- Closes the frame round the door opening of a sheet-steel switch cabinet. One lies at the bottom and one at the top.
- The cabinet's shell is 3 mm sheet, 500 mm wide outside. At the front, both sides turn inward as rims that end 35 mm from the outer faces.
- Floor and roof are also 3 mm sheet, and they lie outside the shell's ends.
- A foam door seal, 10 mm wide, runs round the front. It lies between 24 and 34 mm in from the cabinet's outline on all four sides and needs a flat, unbroken seat.
- Load: the squeezed foam only.
- The cabinet rides on a machine among fine wood dust, and is painted after assembly.
- 20 a year.

What matters here is a seal seat with no step in it. The sill is therefore a flat strip of the same 3 mm DC01 as the rims, set flush with them and welded in. The foam crosses the welds at both ends, so their beads are ground flush at the front before painting. The long seam against the floor or roof lies outside the foam and would let dust in behind it, so it is welded along its whole length too.

Its length is the gap between the rims: 500 − 2 × 35 = 430 mm. Its height follows from the foam. The seal ends 34 mm from the cabinet's outline, and the floor or roof takes up the first 3 mm. A 32 mm strip brings the edge to 35 mm, in line with the side rims and 1 mm past the foam. More height would only narrow the opening through which the switchgear is fitted.

It has no holes and no folds, so laser cutting finishes it, and one shape serves top and bottom.

CAD program (FreeCAD, mm):

```python
"""Cabinet sill. x and y are the machine's, and the cabinet's front looks toward +x.
z = 0 is the strip's lower edge; at the bottom of the cabinet that lies on the floor sheet, 3 above the outline."""

import FreeCAD as App
import Part
from FreeCAD import Vector

CABINET_X = (-70, 250)
CABINET_Y = (820, 1320)
CABINET_T = 3
CABINET_RIM = 35

sill = Part.makeBox(
    CABINET_T,
    CABINET_Y[1] - CABINET_Y[0] - 2 * CABINET_RIM,
    CABINET_RIM - CABINET_T,
    Vector(CABINET_X[1] - CABINET_T, CABINET_Y[0] + CABINET_RIM, 0),
)

result = sill
Part.show(result)
```
